We need the right half of a patrol robot's white outer body, 100 a year, with very little money for tools. The body is symmetrical end to end and side to side, and its left half joins this one on the lengthwise middle plane. Heights are above the floor.

At 243 mm the body must slip over a black base of 511 × 351 mm. At 515 mm it surrounds a lid of 505 × 345 mm, with lid gear close inside the rim, and it may bulge between. A flag's mounting disc, 78 mm across with a 66.4 mm spigot, is bonded into the side, 22 mm behind the body's middle and 459 mm up; a knock on the flag brings 10 N m. The body stands in rain and sun, and carries no payload. Four plastic blocks bonded inside each half take the screws and nuts that hold it to the robot, and a strip 32 mm wide is bonded behind the joint at each end.

I let the side bulge: 530 × 370 mm over the full body at 375 mm up, drawn in by 4 mm at the foot and 7 mm at the rim. That keeps width at the top, but a whole body of this shape would lock on its tool. Split along the middle plane, each half comes off sideways, and the bowed ends give it draft that fades out only at the joint.

Because the body is symmetrical, this half turned round is also the left one. One forming tool therefore makes both, and only the sawn hole differs.

ASA sheet stands sun and rain, and I keep the wall at 3 mm. The edge stops 0.1 mm short of the middle plane, which leaves a 0.2 mm bond line to be filled and painted over. The 67 mm hole clears the spigot by 0.3 mm and leaves a 5.5 mm ring under the disc to bond it and spread the flag's knock.

The part in build123d (millimetres):

```python
"""Right shell."""

import math
from functools import cache
from build123d import *

SKIN = 3  # wall of the formed covers
BODY_L = 530
BODY_W = 370
BODY_CORNER = 122
BODY_END_R = 600
SHELL_Z, RIM_Z = 243, 515
BOND_LINE = 0.2  # adhesive between the halves of the shell, sanded flush
SHELL_ROWS = [(SHELL_Z, 4), (310, 1), (375, 0), (440, 1), (480, 3), (RIM_Z, 7)]  # height, inset from the widest outline
DISC_Z = 459
DISC_HOLE = 67
MAST_X = 22
SUBTRACT, INTERSECT = Mode.SUBTRACT, Mode.INTERSECT


def block(x0, x1, y0, y1, z0, z1):
    return Solid.make_box(x1 - x0, y1 - y0, z1 - z0, Plane((x0, y0, z0)))


def plan(inset, z=0):
    """The body's outline from above: straight sides, round corners, bowed ends."""
    y = BODY_W / 2 - BODY_CORNER
    bow = Vector(math.sqrt((BODY_END_R - BODY_CORNER) ** 2 - y ** 2), y)
    centre, r = Vector(BODY_L / 2 - BODY_END_R, 0) + bow, BODY_CORNER - inset
    corner = [centre + way.normalized() * r for way in (bow, bow.normalized() + Vector(0, 1), Vector(0, 1))]
    end = [*((p.X, -p.Y) for p in corner[::-1]), (BODY_L / 2 - inset, 0), *((p.X, p.Y) for p in corner)]
    edges = []
    for side in (1, -1):
        points = [(side * px, side * py, z) for px, py in end]
        edges += [Edge.make_three_point_arc(*points[k:k + 3]) for k in (0, 2, 4)]
        edges.append(Edge.make_line(points[-1], (-points[-1][0], points[-1][1], z)))
    return Face(Wire(edges))


def barrel_rows(past):
    (z0, first), *middle, (z1, last) = SHELL_ROWS
    return [(z0 - past, first + 0.06 * past), *middle, (z1 + past, last + 0.17 * past)]


@cache
def barrel(wall=0, past=0):
    """The white body as a solid, less a wall, and running past its top and bottom."""
    return Solid.make_loft([plan(inset + wall, z).outer_wire() for z, inset in barrel_rows(past)])


hole_x = MAST_X

with BuildPart() as half:
    add(barrel())
    add(barrel(SKIN, 1), mode=SUBTRACT)
    add(block(-BODY_L, BODY_L, BOND_LINE / 2, BODY_W, 0, 2 * RIM_Z), mode=INTERSECT)
    with BuildSketch(Plane.XZ):
        with Locations((hole_x, DISC_Z)):
            Circle(DISC_HOLE / 2)
    extrude(amount=-BODY_W, mode=SUBTRACT)

result = half.part
```
